A block of air valves rides on the side of a robot's elbow, but the elbow is too short to carry all of it. This part holds the block out past the edge. Origin: the lower fixing screw, on the elbow's side face; x forwards, z up, in mm.

- Elbow: M6 threads at (0, 0) and (0, 49). The flat face ends at x = −60; behind that is air.
- Valve block: four M4 screws, put in from the block's side, at x = −191 and −72, z = −6 and 60. Its foot is flat and covers x −199 to −67, z −28 to 86.
- A cable inlet plate, thicker than this part may need to be, covers x −56 to −18, z −66 to −2.
- An oil sight glass, 32 mm across, stands on the elbow's face with its centre at (30, 54).
- The block weighs 1 kg. Allow 5 g in any direction.
- Coolant mist. 2,000 a year.

Everything lies in one plane, so a flat plate does the job without a bend. It runs from the two elbow screws back under the valve block, whose top stands 3 mm over the plate's upper edge; the upper M4 screws hold it well below that.

The worst load pushes the block away from the elbow: 50 N, 132 mm behind the screws, is 6.6 N·m. Across the screw line the plate is 96 mm high less two holes. At 4 mm thick that gives 30 MPa, which is little for S235. Thinner sheet would carry it too, but the M4 screws thread straight into the plate, and 4 mm gives them a full diameter of thread without nuts behind.

The lower edge steps up over the inlet plate, clearing it by 2 mm above and 3 mm in front, then comes down again round the lower elbow screw.

The front edge, at x = 12, stays 2 mm behind the rim of the sight glass. At x = 14 it would touch the rim, with no gap at all for paint or for the play of the screws in their holes.

Outline and holes are laser cut, the four threads tapped, and the plate painted with the threads masked.

The part in CadQuery (millimetres):

```python
"""Valve bracket, drawn flat: x forwards, y up, z from the valve block's side toward the elbow. The lower elbow screw is at (145, 234)."""

import cadquery as cq

CLEARANCE = {3: 3.4, 4: 4.5, 5: 5.5, 6: 6.6, 8: 9, 10: 11, 12: 13.5, 16: 18}

BRACKET_SPOTS = [(145, 234), (145, 283)]
MANIFOLD_SPOTS = [(x, z) for x in (-46, 73) for z in (228, 294)]

thickness = 4
outline = [(-55, 200), (83, 200), (83, 234), (130, 234), (130, 221), (157, 221), (157, 317), (-55, 317)]

sheet = (
    cq.Workplane("XY")
    .polyline(outline)
    .close()
    .extrude(thickness)
    .edges("|Z and (not <X)")
    .fillet(3)
    .edges("|Z and <X")
    .fillet(5)
    .faces(">Z")
    .workplane(origin=(0, 0, 0))
    .pushPoints(BRACKET_SPOTS)
    .hole(CLEARANCE[6])
    .pushPoints(MANIFOLD_SPOTS)
    .hole(4)
)

result = sheet
```
